Floor of an indoor delivery robot, 56 kg loaded; 2,000 a year. Datum: robot axis and plate underside, y to the rear, mm.

- Castors: M6 at ±30, ±25 about (±75, ±163).
- Suspension pivots, 44 wide between moving links: 8 mm fitted screws at (±124, 78) and (±150, 78).
- Spring bolts: M8 at (±123, -62) and (±151, -62), 75 N up each.
- Frame pillars: M6 screws from below at (±152, ±140), 140 N each.
- Skirt brackets: M5 at radius 222, 33° off the x axis.
- M4: driver (±80, -140 and -196), battery (±107.5, 126 and 170), bumper bars (±24, ±205), lead clips underneath (±8, -52) and x 12, y -129, -66, 0, 64 and 129.
- M3: power board, x 0 and ±90, y 12 and 98; cliff sensors (±133.7, 182.6) and (±150.8, 168.7).
- Cable ties: through the plate at y -40, about x ±16, ±48 and ±64; round the bumper bars at (±44 and ±104, ±207).
- Keep free: wheels, beyond x ±172 for y ±85; carriers, beyond ±104 from y -44 to 70; their moving links, on either side of the pivots, on to y 84.
- Leads pass near (0, -98); an 11 mm drain tube at (151, 118).
- Stay within radius 241. Wet floors.

Most neighbours screw into this plate, so thread depth sets its thickness. At 8 mm an M8 thread is one diameter deep, and no loose nuts are needed over the castors. Sheet of 3 mm would need nuts at the castors and springs.

The shape is flat, so it is laser cut from S235, then drilled, reamed and tapped, and zinc plated against wet floors. No tool is needed. A pillar's 140 N acts 47 mm from the nearest castor screw: 6.6 N m, or 12 MPa on a strip 50 mm wide.

The outline is a disc of 234 mm radius with flats at y ±212. Stepped bays clear the wheels and their carriers. A 44 mm wide tongue reaches forward into each bay and carries the pivots between their links. The 8 mm holes are reamed, because they alone locate the suspension. The plate weighs about 8 kg, which helps the robot stand, since it lies so low.

CAD program (CadQuery, mm):

```python
"""Base plate."""

import math
import cadquery as cq

SEAM = 0.5  # gap round the drain tube
FAR = 300  # beyond the plate's edge
SKIRT_TAB_ANGLES = (33, 147, 213, 327)
SKIRT_SCREW_R = 222
CLEAR = {3: 3.4, 4: 4.5, 5: 5.5, 6: 6.6, 8: 9}
BASE_T, BASE_R, BASE_END = 8, 234, 212
DECK_PILLAR_AT = (152, 140)
LEAD_SLOT, LEAD_SLOT_Y = (59, 43, 14), -98
BASE_TIE_PITCH = 2 * BASE_T
BASE_TIE_Y, BASE_TIES = -40, {"FRONT": -64, "REAR": -48, "supply": -16, "bus": 16, "right": 48, "left": 64}
BAR_SCREW_AT = (24, 205)
BAR_TIE_XS, BAR_TIE_Y, BAR_TIE_NOTCH = (44, 104), 207, (12, 16, 2)  # the ties pass over the bar in notches of the base plate
CLIFF_SCREW_X = 11
CLIFF_R = 226
CLIFF_ANGLE = 51
CARRIER_X, CARRIER_W = 137, 44
LINK_L = 60
LINK_Y = 38
SEAT_FOOT = (28, 9)
SEAT_BOLT_AT = (13, 20)
FIT_D = 8
PIVOT_Y = LINK_Y + LINK_L
WHEEL_BAY, CARRIER_BAY = (169, 92), (102, -46)
SPRING_AT = (14, -62)
CASTOR_AT = (75, 163)
CASTOR_HOLES = (30, 25)
DRAIN_R = 192
DRAIN_ANGLE = 38
DRAIN_TUBE = (11, 8)
BATTERY = (200, 70, 140)
BATTERY_Y = 148
BATTERY_STOP_SCREW_AT = (7.5, 22)
DRIVER_Y = -168
DRIVER_SCREW_AT = (80, 28)
POWER_BOARD_Y = 55
POWER_HOLES = [(x, y) for x in (-90, 0, 90) for y in (-43, 43)]


def polar(radius, angle):
    return radius * math.cos(math.radians(angle)), radius * math.sin(math.radians(angle))


def corners(x, y, about=(0, 0)):
    return [(about[0] + i * x, about[1] + j * y) for i in (-1, 1) for j in (-1, 1)]


SIDES = (1, -1)  # left, right
CASTORS = corners(*CASTOR_AT)
CASTOR_SCREWS = [at for castor in CASTORS for at in corners(*CASTOR_HOLES, castor)]
SPRINGS = [(side * CARRIER_X + k * SPRING_AT[0], SPRING_AT[1]) for side in SIDES for k in (-1, 1)]
SEAT_BOLTS = [(side * CARRIER_X + k * SEAT_BOLT_AT[0], PIVOT_Y - SEAT_BOLT_AT[1]) for side in SIDES for k in (-1, 1)]
SKIRT_SCREWS = [polar(SKIRT_SCREW_R, a) for a in SKIRT_TAB_ANGLES]
DRIVER_SCREWS = corners(*DRIVER_SCREW_AT, (0, DRIVER_Y))
POWER_SCREWS = [(x, y + POWER_BOARD_Y) for x, y in POWER_HOLES]
DRAIN = polar(DRAIN_R, DRAIN_ANGLE)
BATTERY_STOP_SCREWS = corners(BATTERY[0] / 2 + BATTERY_STOP_SCREW_AT[0], BATTERY_STOP_SCREW_AT[1], (0, BATTERY_Y))
BASE_HOLES = {FIT_D: SEAT_BOLTS, CLEAR[6]: corners(*DECK_PILLAR_AT), CLEAR[5]: SKIRT_SCREWS}
BAR_SCREWS = corners(*BAR_SCREW_AT)


def on_rim(radius, angle, side):
    """A place at the rear, left or right: y points outward, and x along the rim toward the middle."""
    x, y = polar(1, angle)
    return cq.Plane(origin=(side * radius * x, radius * y, 0), xDir=(-side * y, x, 0), normal=(0, 0, -side))


CLIFF_PLACES = [on_rim(CLIFF_R, CLIFF_ANGLE, side) for side in SIDES]
CLIFF_SCREWS = [place.toWorldCoords((x, 0)).toTuple()[:2] for place in CLIFF_PLACES for x in (-CLIFF_SCREW_X, CLIFF_SCREW_X)]
LEAD_CLIPS = [(20, -52), (-20, -52), (0, -129), (0, -66), (0, 0), (0, 64), (0, 129)]  # middles of the motor leads and dock feeds under the base plate
CLIP_REACH = 12
CLIP_SCREWS = [(x - CLIP_REACH if x > 0 else x + CLIP_REACH, y) for x, y in LEAD_CLIPS]
THREADS = {
    6: CASTOR_SCREWS,
    8: SPRINGS,
    4: DRIVER_SCREWS + CLIP_SCREWS + BATTERY_STOP_SCREWS + BAR_SCREWS,
    3: POWER_SCREWS + CLIFF_SCREWS,
}


def rounded(spots, width, height, radius):
    """Blocks as thick as the plate, with rounded corners."""
    outline = cq.Sketch().rect(width, height).vertices().fillet(radius)
    return cq.Workplane("XY").pushPoints(spots).placeSketch(outline).extrude(BASE_T)


def discs(spots, diameter):
    return cq.Workplane("XY").pushPoints(spots).circle(diameter / 2).extrude(BASE_T)


def make_base_plate():
    (bay_x, bay_front), bay_rear = CARRIER_BAY, WHEEL_BAY[1]
    plate = (
        cq.Workplane("XY")
        .circle(BASE_R)
        .extrude(BASE_T)
        .intersect(cq.Workplane("XY").rect(2 * FAR, 2 * BASE_END).extrude(BASE_T))
    )
    wheel_bays = [(side * (WHEEL_BAY[0] + FAR / 2), 0) for side in SIDES]
    carrier_bays = [(side * (bay_x + FAR / 2), (bay_front + bay_rear) / 2) for side in SIDES]
    tongues = [(side * CARRIER_X, PIVOT_Y) for side in SIDES]
    ties = sorted({(x + k * BASE_TIE_PITCH / 2, BASE_TIE_Y) for x in BASE_TIES.values() for k in (-1, 1)})
    notches = [at for x in BAR_TIE_XS for at in corners(x, BAR_TIE_Y)]
    plate = (
        plate.cut(rounded(wheel_bays, FAR, 2 * WHEEL_BAY[1], 4))
        .cut(rounded(carrier_bays, FAR, bay_rear - bay_front, 4))
        .union(rounded(tongues, CARRIER_W, 2 * SEAT_FOOT[0], 2))  # tongue for the pivot seats, between the links
        .cut(discs([DRAIN], DRAIN_TUBE[0] + 2 * SEAM))
        .cut(rounded([(0, LEAD_SLOT_Y)], *LEAD_SLOT))
        .cut(discs(ties, BASE_T))
        .cut(rounded(notches, *BAR_TIE_NOTCH))
    )
    for d, spots in [*BASE_HOLES.items(), *THREADS.items()]:
        plate = plate.cut(discs(spots, d))
    return plate


result = make_base_plate()
```
